Design the door that closes the front of a benchtop heat sealer. It moves straight out and in with the motor-driven drawer behind it, and when shut it lies flush with the front panel.

Measure from the centre of the panel's opening, on the panel's front face. The opening is 157 wide and 170 mm high, with 12 mm corner radii. The door must never touch it, yet leave no gap for a finger.

A bracket of 3 mm sheet, 90 mm wide, carries the door. Its front face lies 8 mm behind the datum, and it has 3.4 mm holes at x ±35, at heights −38 and +32. Nothing may show on the front.

A hand caught behind the top edge loads it with 39 N. It is wiped with 70% ethanol, must match the machine's white covers without paint, and must not go on burning, as there are mains heaters inside. We need 300 a year and have no money for a mould.

For 300 a year without a mould, I rout the door from white ABS plate of V0 grade. It is coloured right through, so it needs no paint, and it puts itself out.

The door is 155 × 168 mm with 11 mm corners, which leaves an even 1 mm all round the opening. Its 8 mm thickness fills the space between the panel's front and the bracket. A 0.8 mm chamfer takes the sharpness off the front edge.

Screws straight into ABS would wear their threads when the door is taken off and refitted, so four M3 inserts are melted in from behind. Their holes are 5.5 mm deep and leave 2.5 mm of unbroken front.

A 39 N push behind the top edge tips the door about the lower screws. The upper two inserts then hold 39 × 122 / 70 = 68 N, or 34 N each. The plate itself bends at the upper holes with 39 × 52 / (147 × 8² / 6) = 1.3 MPa.

CAD program (OpenSCAD, mm):

```openscad
// Door, seen from the front: x to the right, y up, z out of the machine.
// The origin is the middle of its back, 8 mm behind the datum on the panel's front face.
// DOOR_Z and the heights in DOOR_SCREWS are measured from the bench.

$fn = 96;

EDGE = 0.8;
DOOR_W = 155;
DOOR_H = 168;
DOOR_T = 8;
DOOR_R = 11;
DOOR_Z = 158;
DOOR_SCREWS = [for (x = [-35, 35], z = [120, 190]) [x, z]];
eps = 0.01;

// A rectangle with corners of radius r, its top edge chamfered.
module slab(w, h, t, r, edge) {
    hull()
        for (x = [-1, 1], y = [-1, 1])
            translate([x * (w / 2 - r), y * (h / 2 - r), 0]) {
                cylinder(h = t - edge, r = r);
                translate([0, 0, t - edge])
                    cylinder(h = edge, r1 = r, r2 = r - edge);
            }
}

module bores(d, depth, places) {
    for (p = places)
        translate([p[0], p[1], -eps])
            cylinder(h = depth + eps, d = d);
}

module door() {
    difference() {
        slab(DOOR_W, DOOR_H, DOOR_T, DOOR_R, EDGE);
        bores(4, 5.5, [for (s = DOOR_SCREWS) [s[0], s[1] - DOOR_Z]]);  // for heat-set inserts
    }
}

door();
```
